Design the open trough that forms the base of a 110 kg four-wheeled greenhouse robot, 40 a year, with x from its centreline, y back from its front end and z up from its underside. Cross walls meet it at y = 0, 654 and 807 mm, and four axle housings with 60 mm bosses and 96 mm inner flanges bolt on by M6 on a 76 mm circle, their flange faces at x = ±156, at y = 52, z = 65 and y = 602, z = 90; a front tyre brings up to 580 N, 77 mm outside that face, and 464 N sideways, 145 mm lower. An equipment shelf lies at z = 190 with M4 screws at x = ±172 (y = 77, 432, 637), side covers with inner faces at x = ±188 take M4 screws at z = 226 (y = 87, 162, 212, 452, 777), the tyres begin at x = ±198, and drips must run out. Behind the middle wall a battery stands on a foam mat glued to the floor, a closed frame that reaches from y = 669 to 789 and out to x = ±130, with strips 20 mm wide at front and rear.

One folded sheet can give floor, walls, shelf supports and cover edges, with no seam along its length. I use 4 mm 5052, which folds well and welds to the cross walls. Six bends of 5 mm inner radius make the section: up to the axles' walls, out to a ledge whose top is at z = 190, and up again to a lip at x = 188 for the covers. That leaves 10 mm to the tyres.

The front tyre's 580 N at 77 mm and 464 N at 145 mm put 112 N m into the wall, and the housing's wide flange spreads it from inside. The boss holes are 60.4 mm, so the housings drop in without fitting. M4 threads are tapped straight into the sheet, where 4 mm gives more than five turns. Ledge and lip start at y = 47, ahead of the first screws. Three 9 mm drains lie at y = 30, 624 and 797. The first two empty the floor ahead of the middle wall, the third empties the battery's bay. At y = 777, as far from the rear wall as the first is from the front one, it would be wholly covered by the rear strip of the battery's mat, from y = 769 to 789. Drips could then leave the bay only forward, past the middle wall's lower corners, which are cut off by 12 mm, and they would stand at the rear whenever the robot leans back. At y = 797 the drain is open, with 3.5 mm to the mat and 5.5 mm to the rear wall.

The model, in build123d:

```python
"""Tub."""

import math
from typing import NamedTuple
from build123d import *

MAST_DEPTH = 140
TUB_T, TUB_R, TUB_HALF, TUB_Z, TUB_END = 4, 5, 160, 80, 955
FRONT_WALL_T = 8  # carries the mast
TUB_Y, TUB_IN = MAST_DEPTH + FRONT_WALL_T, TUB_HALF - TUB_T
LEDGE_Y, LEDGE_Z, LEDGE_X, LIP_TOP = 195, 270, 172, 322
HOOD_HALF = 190
HOOD_T = 2
BULKHEAD_Y, DECK_T = 802, 3
DECK_TOP = LEDGE_Z + DECK_T
FRONT_Y = 200
WHEELBASE = 550
FRONT_TYRE = 290
REAR_TYRE = 340
AXLE_BOSS = 60
AXLE_CIRCLE = 76


def polar(r, angle):
    return r * math.cos(math.radians(angle)), r * math.sin(math.radians(angle))


def ring(d, count, start=0, centre=(0, 0)):
    return [(centre[0] + x, centre[1] + y) for x, y in (polar(d / 2, start + 360 * k / count) for k in range(count))]


def grid(us, vs):
    return [(u, v) for u in us for v in vs]


def both(size, middle=0):
    return middle - size, middle + size


def spots(way, level, points):
    """Places on a face that looks along way ("+z", "-x", ...); points give the other two coordinates in their order."""
    k = "xyz".index(way[1])
    normal, across = [0, 0, 0], [0, 0, 0]
    normal[k], across[k == 0] = (1 if way[0] == "+" else -1), 1
    return [Plane((*p[:k], level, *p[k:]), across, normal).location for p in points]


def sides(level, points):
    return spots("+x", level, points) + spots("-x", -level, points)


HERE = Location()
TUB_AT, FRONT_WALL_AT, BULKHEAD_AT, REAR_WALL_AT = (Pos(0, y, TUB_Z) for y in (TUB_Y, MAST_DEPTH, BULKHEAD_Y, TUB_END))
WHEELS = {f"{end} {side} wheel": Plane((way * TUB_IN, y, d / 2), (0, toward, 0), (way, 0, 0)).location  # x along the motor
          for end, y, d, toward in (("front", FRONT_Y, FRONT_TYRE, 1), ("rear", FRONT_Y + WHEELBASE, REAR_TYRE, -1))
          for side, way in (("left", -1), ("right", 1))}
AXLE_AT = list(WHEELS.values())
PITCH = {3: 0.5, 4: 0.7, 5: 0.8, 6: 1, 8: 1.25, 10: 1.5, 12: 1.75, 16: 2}
CLEARANCE = {2.9: 3.4, 3: 3.4, 3.5: 3.9, 4: 4.5, 5: 5.5, 6: 6.6, 8: 9, 10: 11}
COUNTERBORE = {2.9: 6.2, 3: 6.2, 3.5: 7.2, 4: 7.8, 5: 9.5, 6: 11, 8: 14.5}
CAP = "ISO4762"
BUTTON = "ISO7380"
TAPPING = "TAPPING"


class Screws(NamedTuple):
    """Like screws of one joint. seats: where their heads bear, z out; grip: what they clamp."""
    standard: str
    size: float
    length: float
    grip: float
    seats: list


def on(places, seats):
    return [place * seat for place in (places if isinstance(places, list) else [places]) for seat in seats]


def placed(screws, places):
    return screws._replace(seats=on(places, screws.seats))


AXLE_HOUSING_SCREWS = Screws(CAP, 6, 16, TUB_T, spots("+z", TUB_T, ring(AXLE_CIRCLE, 4)))
DECK_SCREWS = Screws(BUTTON, 4, 8, DECK_T, spots("+z", DECK_TOP, grid(both(LEDGE_X), (225, 580, 785))))
NOSE_SCREWS = Screws(BUTTON, 4, 6, HOOD_T, sides(HOOD_HALF, grid((235, 310), [306])))
HOOD_SCREWS = Screws(BUTTON, 4, 6, HOOD_T, sides(HOOD_HALF, grid((360, 600, 925), [306])))
CUT = Mode.SUBTRACT


def shape(corners, plane=Plane.XY):
    """A closed outline; a third value rounds that corner, or chamfers it if negative."""
    with BuildSketch(plane) as drawn:
        Polygon(*[c[:2] for c in corners], align=None)
        for u, v, size in (c for c in corners if len(c) > 2 and c[2]):
            corner = drawn.vertices().sort_by_distance((u, v, 0))[0]
            fillet(corner, size) if size > 0 else chamfer(corner, -size)
    return drawn.sketch


def oblong(us, vs, r=0):
    return [(us[0], vs[0], r), (us[1], vs[0], r), (us[1], vs[1], r), (us[0], vs[1], r)]


def rod(d, zs, centres=((0, 0),), mode=Mode.ADD):
    with Locations(*[(x, y, zs[0]) for x, y in centres]):
        Cylinder(d / 2, zs[1] - zs[0], align=(Align.CENTER, Align.CENTER, Align.MIN), mode=mode)


def holes(places, d, depth, start=0, mode=CUT):
    with Locations(*[p * Pos(0, 0, -start) for p in places]):
        Cylinder(d / 2, depth, align=(Align.CENTER, Align.CENTER, Align.MAX), mode=mode)


def seats_in(screws, piece_at, pick):
    return [piece_at.inverse() * seat for seat in screws.seats[pick]]


ALL = slice(None)


def cleared(screws, piece_at=HERE, sink=0, pick=ALL, play=0):
    """Clearance holes through the grip, counterbored by sink."""
    seats = seats_in(screws, piece_at, pick)
    holes(seats, CLEARANCE[screws.size] + play, screws.grip + sink, -sink)
    if sink:
        holes(seats, COUNTERBORE[screws.size] + play, sink, -sink)


def thread_depth(screws):
    return math.ceil(2 * (screws.length - screws.grip + 1.5 * PITCH[screws.size])) / 2


def tapped(screws, piece_at=HERE, through=0, pick=ALL):
    """Tapped holes under the grip: blind with their core holes, or through a wall of that thickness. Tapping screws get a pilot."""
    seats = seats_in(screws, piece_at, pick)
    if screws.standard == TAPPING:
        return holes(seats, round(0.78 * screws.size, 1), through or screws.length - screws.grip + 1.5, screws.grip)
    holes(seats, screws.size, through or thread_depth(screws), screws.grip)
    if not through:
        holes(seats, core(screws.size), thread_depth(screws) + math.ceil(3.2 * PITCH[screws.size]) / 2, screws.grip)


def core(size):
    return round(size - PITCH[size] + 0.001, 1)


def panel(plane, corners, t):
    extrude(shape(corners, plane), t, plane.z_dir)


def flange(sheet, a, b, angle, leg, t, r):
    """Bends a flange from the sheet's edge a to b, with the sheet on its left; positive toward the sheet's z.
    leg: a length, or a function that gives its outline. Returns its plane: x from b to a, y outward."""
    a, b, up = sheet.from_local_coords((*a, 0)), sheet.from_local_coords((*b, 0)), sheet.z_dir
    along, hinge = (b - a).normalized(), b + up * (t + r if angle > 0 else -r)
    axis = Axis(hinge, along if angle < 0 else -along)
    add(Solid.revolve(Face(Wire.make_polygon([a, b, b + up * t, a + up * t])), abs(angle), axis))
    plane = Plane(hinge + (b - hinge).rotate(axis, abs(angle)), -along, up.rotate(axis, abs(angle)))
    width = (b - a).length
    panel(plane, leg(plane, width) if callable(leg) else [(0, 0), (width, 0), (width, leg), (0, leg)], t)
    return plane


t, r, length = TUB_T, TUB_R, TUB_END - TUB_Y
w, start, rise = TUB_IN - r, LEDGE_Y - TUB_Y, LEDGE_Z - TUB_Z - 2 * (t + r)
ledge = HOOD_HALF - HOOD_T - TUB_HALF - t - 2 * r
with BuildPart() as piece:
    panel(Plane.XY, oblong(both(w), (0, length)), t)
    for a, b, span in (((w, 0), (w, length), (length - start, 0)), ((-w, length), (-w, 0), (length, start))):
        wall = flange(Plane.XY, a, b, 90, rise, t, r)
        shelf = flange(wall, (span[0], rise), (span[1], rise), -90, ledge, t, r)
        flange(shelf, (length - start, ledge), (0, ledge), 90, LIP_TOP - LEDGE_Z - r, t, r)
    holes([TUB_AT.inverse() * at for at in AXLE_AT], AXLE_BOSS + 0.4, t, -t)
    cleared(placed(AXLE_HOUSING_SCREWS, AXLE_AT), TUB_AT)
    for screws in (DECK_SCREWS, NOSE_SCREWS, HOOD_SCREWS):
        tapped(screws, TUB_AT, t)
    rod(9, (0, t), [(0, 30), (0, BULKHEAD_Y - TUB_Y - 30), (0, length - 10)], CUT)  # drains, the last between the battery's mat and the rear wall

result = piece.part
```
